Beside each of two small electric push rods, a parallel guide keeps side load off the rod. Measure from the floor of the guide's socket in the moving foot, upward.

- The socket is 8.05 mm across and 3 mm deep. An M4 screw comes up through it and reaches 6 mm past the floor.
- The foot moves 70 mm. The guide runs in a ball bush for 8 mm shafts, 24 mm long.
- With the foot up, the bush lies from 49 to 73 mm at one place and from 56.5 to 80.5 mm at the other. With the foot down, add 70 mm to each.
- A ceiling stands 155 mm above the socket's floor when the foot is up.
- A side force of 10 N acts at the foot.
- One design serves both places; ten a year.

Balls run straight on the surface, so it has to be hard and ground. I buy 8 mm shaft stock, induction-hardened and ground. Its skin of about 60 HRC would blunt a saw, so I cut it with an abrasive wheel, grind the ends flat, grind their chamfers, and tap one end in the softer core. No other machining touches the running surface.

The length is 146 mm. With the foot up, that stays 9 mm below the ceiling. With the foot down, the shaft still passes 3 mm beyond the lower bush. In the higher one it ends 4.5 mm short of the top, so 19.5 of the 24 mm stay in use.

At full stroke up to 123.5 mm stands free between bush and foot. There 10 N bends it by 10 x 123.5³ / (3 x 210,000 x 201) = 0.15 mm, with about 25 MPa of stress.

The M4 thread is 9 mm deep, for 6 mm of screw. The 0.4 mm chamfers help the shaft into the bush.

CAD program (CadQuery, mm):

```python
"""Guide shaft."""

import cadquery as cq

PITCH = {2.5: 0.45, 3: 0.5, 4: 0.7, 5: 0.8, 6: 1, 8: 1.25, 16: 2}
GUIDE_D = 8
GUIDE_L = 146


def tap_blind(body, face, m, depth):
    """A thread, and the tap drill's hole three pitches deeper."""
    body = body.faces(face).workplane(origin=(0, 0, 0)).hole(m, depth)
    return body.faces(face).workplane(origin=(0, 0, 0)).hole(round(m - PITCH[m], 1), depth + 3 * PITCH[m])


def make_guide_shaft():
    shaft = (
        cq.Workplane("XY")
        .circle(GUIDE_D / 2)
        .extrude(GUIDE_L)
        .faces("<Z or >Z")
        .edges()
        .chamfer(0.4)
    )
    return tap_blind(shaft, "<Z", 4, 9)


result = make_guide_shaft()
```
